- One half of the cover round a robot arm's turret; it is fitted after a side motor, and over it. 100 a year, classroom use, no load but handling.
- Datum: turret axis and desk. x runs rearward, y outward from the seam, z up.
- Floor ring: Ø141 × 3, underside at z 76, with a notch 10 wide and 3 deep at its outermost y.
- Other half: meets at y = 0, with Ø1.7 holes for 2.2 mm tapping screws at (x, z) = (−71, 71), (−56, 120), (71, 71), (58, 112). The driver comes from this side.
- Motor axis: z 138, along y. Ø42 as far as y 66, then 42.3 square to y 128; a plug 15 wide hangs down to z 110.
- Motor bracket: 70 wide, outer face at y 28, top at z 160.
- The arm, 22.5 to each side of the seam, swings from 25° behind upright to 5° above level in front.
- Cables leave at the rear, near z 95.
- Base top at z 55; the hatch beside it starts at radius 78.

The shell has to slide over a motor that is already wired, so its window suits the square motor, not the round gearbox behind it: 43.6 mm square, 0.65 mm clear a side. A 17 mm notch down to z 107 passes the plug.

A skirt and a cone with 3 mm walls cover the bearing and the motor bracket; the motor itself stays in the open. The skirt starts at z 57, 2 mm above the base, and its 76.5 mm radius lets the hatch lift out past it.

A groove grips the floor ring with 0.15 mm of play above and below, and a 9.7 mm key in the ring's notch makes the shell turn with it. So four small screws across the seam are enough. Their heads sit in notches open to the outside, where a driver reaches them.

The arm's slot is 26 mm wide on this side, 3.5 more than the arm needs.

I print it upright in PA12. A mould wouldn't pay at 100 a year.

The model, in CadQuery:

```python
"""Far shell."""

import math
import cadquery as cq

SHOULDER_Z = 138
CLEAR_22 = 2.4
WALL = 3
SLEW_Z = 79
FLOOR_D = 141
FLOOR_T = 3
FLOOR_KEY = (10, 3)
FLOOR_Z = SLEW_Z - FLOOR_T
SKIRT_Z, SKIRT_R, SKIRT_TOP, SKIRT_TOP_R = 57, 76.5, 84, 74
CONE_Z, CONE_R, CONE_TOP, CONE_TOP_R = 88, 68, 172.5, 44.5
SKIRT_BLEND, CONE_BLEND, CROWN_BLEND, SILL_BLEND = 4, 7, 3, 4
FLAT_TOP_Y, FLAT_Y, FLAT_Z, FLAT_REAR, SILL_SLOPE = 39, 46.5, 97.5, 22.5, 0.4
SLOT_Y, SLOT_Z, SLOT_REAR_Z, SLOT_R = 26, 132.5, 122, 17
WINDOW, LEAD_NOTCH = 43.6, (17, 107)
SEAM_SCREWS = [(-71, 71, 5), (-56, 120, 3), (71, 71, 5), (58, 112, 3)]  # x, z, and the head's seat in y
SEAM_NOTCH = 5
HARNESS_Z = 95


def span(x, y, z):
    """A block between limits in x, y and z."""
    return cq.Workplane("XY").box(x[1] - x[0], y[1] - y[0], z[1] - z[0], centered=False).translate((x[0], y[0], z[0]))


def motor_pocket(wall):
    """The flat and the sloping sill under a side motor, moved in by wall."""
    far, low = SKIRT_R + 5, FLAT_Z - 0.7 * wall
    points = [(FLAT_TOP_Y - wall, CONE_TOP), (FLAT_Y - wall, low), (far, low - SILL_SLOPE * (far - FLAT_Y + wall)), (far, CONE_TOP + 1), (FLAT_TOP_Y - wall, CONE_TOP + 1)]
    pocket = cq.Workplane("YZ", origin=(FLAT_REAR + wall, 0, 0)).polyline(points).close().extrude(-2 * far)
    if not wall:
        pocket = pocket.faces("<Z").edges(">X or >Z").fillet(SILL_BLEND)
    return pocket


groove, lip = FLOOR_D / 2 + 0.15, FLOOR_D / 2 - 2.5
room = (
    cq.Workplane("XZ")
    .polyline([(0, SKIRT_Z), (SKIRT_R - WALL, SKIRT_Z), (SKIRT_R - WALL - 1.2, FLOOR_Z - 6), (lip, FLOOR_Z - 2), (lip, FLOOR_Z - 0.15), (groove, FLOOR_Z - 0.15), (groove, SLEW_Z + 0.15),
               (lip, SLEW_Z + 0.15), (lip, SKIRT_TOP - 1), (CONE_R - WALL, CONE_Z - 1), (CONE_TOP_R - WALL, CONE_TOP), (0, CONE_TOP)])
    .close()
    .revolve(360, (0, 0, 0), (0, 1, 0))
    .cut(motor_pocket(WALL))
)
# key for the floor ring's notch
key = cq.Workplane("XY").box(FLOOR_KEY[0] - 0.3, 2 * FLOOR_KEY[1] - 0.5, 2 * FLOOR_T)
room = room.cut(key.translate((0, FLOOR_D / 2, SLEW_Z - FLOOR_T / 2)))
for x, z, _ in SEAM_SCREWS:  # bosses across the seam
    room = room.cut(cq.Workplane("XY").box(20, 2 * SKIRT_R, 9).translate((x + math.copysign(5, x), 0, z)))

section = cq.Sketch().polygon([(0, SKIRT_Z), (SKIRT_R, SKIRT_Z), (SKIRT_TOP_R, SKIRT_TOP), (CONE_R, CONE_Z), (CONE_TOP_R, CONE_TOP), (0, CONE_TOP), (0, SKIRT_Z)])
for corner, r in (((SKIRT_TOP_R, SKIRT_TOP), SKIRT_BLEND), ((CONE_R, CONE_Z), CONE_BLEND), ((CONE_TOP_R, CONE_TOP), CROWN_BLEND)):
    section = section.reset().vertices(cq.selectors.NearestToPointSelector((*corner, 0))).fillet(r).reset()
shell = (
    cq.Workplane("XZ")
    .placeSketch(section)
    .revolve(360, (0, 0, 0), (0, 1, 0))
    .cut(motor_pocket(0))
    .cut(room)
)

# the arm's slot; at the top the shell's edges round outward
flare_z = CONE_TOP - SLOT_R + 0.5
flare_y = SLOT_Y + SLOT_R
mid = SLOT_R * math.sqrt(0.5)
slot = (
    cq.Workplane("YZ")
    .moveTo(-SLOT_Y, SLOT_Z)
    .lineTo(SLOT_Y, SLOT_Z)
    .lineTo(SLOT_Y, flare_z)
    .threePointArc((flare_y - mid, flare_z + mid), (flare_y, flare_z + SLOT_R))
    .lineTo(flare_y, flare_z + SKIRT_R)
    .lineTo(-flare_y, flare_z + SKIRT_R)
    .lineTo(-flare_y, flare_z + SLOT_R)
    .threePointArc((-flare_y + mid, flare_z + mid), (-SLOT_Y, flare_z))
    .close()
    .extrude(SKIRT_R, both=True)
)
shell = shell.cut(slot)
shell = shell.cut(span((0, SKIRT_R), (-SLOT_Y, SLOT_Y), (SLOT_REAR_Z, SLOT_Z)))  # deeper at the rear

# passes over the motor and its plug
window = (
    cq.Workplane("XZ", origin=(0, 0, SHOULDER_Z))
    .rect(WINDOW, WINDOW)
    .extrude(SKIRT_R, both=True)
    .edges("|Y")
    .chamfer(3.5)
    .union(span((-LEAD_NOTCH[0] / 2, LEAD_NOTCH[0] / 2), (-SKIRT_R, SKIRT_R), (LEAD_NOTCH[1], LEAD_NOTCH[1] + WINDOW / 2)))
)
shell = shell.cut(window)

# way out for the arm's cables
shell = shell.cut(cq.Workplane("YZ").center(-3, HARNESS_Z).slot2D(18, 11).extrude(SKIRT_R))

# only the far half stays
shell = shell.cut(span((-SKIRT_R - 1, SKIRT_R + 1), (-SKIRT_R - 1, 0), (SKIRT_Z - 1, CONE_TOP + 1)))

for x, z, seat in SEAM_SCREWS:
    notch = cq.Workplane("XY").box(20, 40, SEAM_NOTCH)
    shell = shell.cut(notch.translate((x + math.copysign(10 - SEAM_NOTCH / 2, x), seat + 20, z)))
    shell = shell.cut(cq.Workplane("XZ", origin=(x, 0, z)).circle(CLEAR_22 / 2).extrude(-seat))

result = shell
```
